Hoses and leads run along a robot's forearm in a rubber-covered sleeve. Hold that sleeve beside the arm without chafing it.

The forearm's flat side is the datum; it is anodised aluminium with two M6 threads, 11 mm deep, 41 mm to either side of the centre line. The sleeve runs parallel to the arm, its centre 45 mm out from that face. One arm's sleeve is 54 mm thick, the other's 38 mm; the same part should serve both. The sleeve may slide a little as the elbow bends. It can be threaded through before its ends are connected.

The load is only the sleeve's weight and drag. Surroundings: pool water, 0 to 50 °C, radiation. Needed: four a year.

A smooth plastic suits a rubber sleeve that slides, and it doesn't corrode against aluminium. Acetal machines cleanly from plate, so the clamp is milled in one piece, 40 mm long. It ages under radiation and has to be looked at in service.

A closed ring has no joint to open. Its bore is 56 mm: 1 mm a side round the thicker sleeve, loose round the thinner one. The wall is 7 mm. A block 60 mm wide joins the ring to a foot 98 mm wide and 16 mm thick, with rounded inner corners. Sharp rims on the bore would chafe the sleeve as it slides and bends, so both are rounded to a radius of 3 mm; that leaves 4 mm of the wall's end flat.

Plastic creeps under a screw's clamping force. The two holes are therefore 8.1 mm, for steel spacer sleeves as long as the foot is thick, and the M6 screws tighten on steel. With a bore of 6.4 mm such a spacer has only 18 mm² of section. The usual 8 N m, about 6.7 kN, would press it on the forearm at 370 MPa, and the aluminium yields at about 275. So the screws get 3 N m, which gives 2.5 kN and 140 MPa, and thread lock; that is ample for the sleeve's weight and drag. At 41 mm out, the screw heads and the key pass the ring, which is 35 mm in radius.

CAD program (FreeCAD, mm):

```python
"""Sleeve clamp."""

import FreeCAD as App
import Part
from FreeCAD import Vector

LIMITER_D = 8  # steel sleeves take the screws' force off the plastic clamps
SLEEVE_OUT = 45
SLEEVE_BORE = 56
SLEEVE_W = 40
SLEEVE_SCREWS = 41
SLEEVE_FOOT = 16
SLEEVE_RIM = 3  # rounds the bore's rims, on which the sleeve slides and bends


def span(x0, x1, y0, y1):
    """A block over a rectangle, as wide as the sleeve clamp."""
    return Part.makeBox(x1 - x0, y1 - y0, SLEEVE_W, Vector(x0, y0, -SLEEVE_W / 2))


def disc(x, y, d):
    return Part.makeCylinder(d / 2, SLEEVE_W, Vector(x, y, -SLEEVE_W / 2))


def hollow_corners(shape):
    """The upright edges in which a cutter leaves its radius."""
    centres = [(e, e.CenterOfMass) for e in shape.Edges]
    return [e for e, c in centres if abs(abs(c.y) - 30) < 0.01 and abs(c.z) < 0.01 and c.x > 1]


clamp = span(0, SLEEVE_FOOT, -SLEEVE_SCREWS - 8, SLEEVE_SCREWS + 8)
clamp = clamp.multiFuse([
    span(0, SLEEVE_OUT, -30, 30),
    disc(SLEEVE_OUT, 0, SLEEVE_BORE + 14),
]).removeSplitter()
clamp = clamp.makeFillet(5.2, hollow_corners(clamp))
clamp = clamp.cut(disc(SLEEVE_OUT, 0, SLEEVE_BORE))

for s in (-1, 1):
    clamp = clamp.cut(Part.makeCylinder((LIMITER_D + 0.1) / 2, SLEEVE_FOOT, Vector(0, s * SLEEVE_SCREWS, 0), Vector(1, 0, 0)))

rims = [e for e in clamp.Edges if isinstance(e.Curve, Part.Circle) and abs(e.Curve.Radius - SLEEVE_BORE / 2) < 0.01]
clamp = clamp.makeFillet(SLEEVE_RIM, rims)

result = clamp
Part.show(result)
```
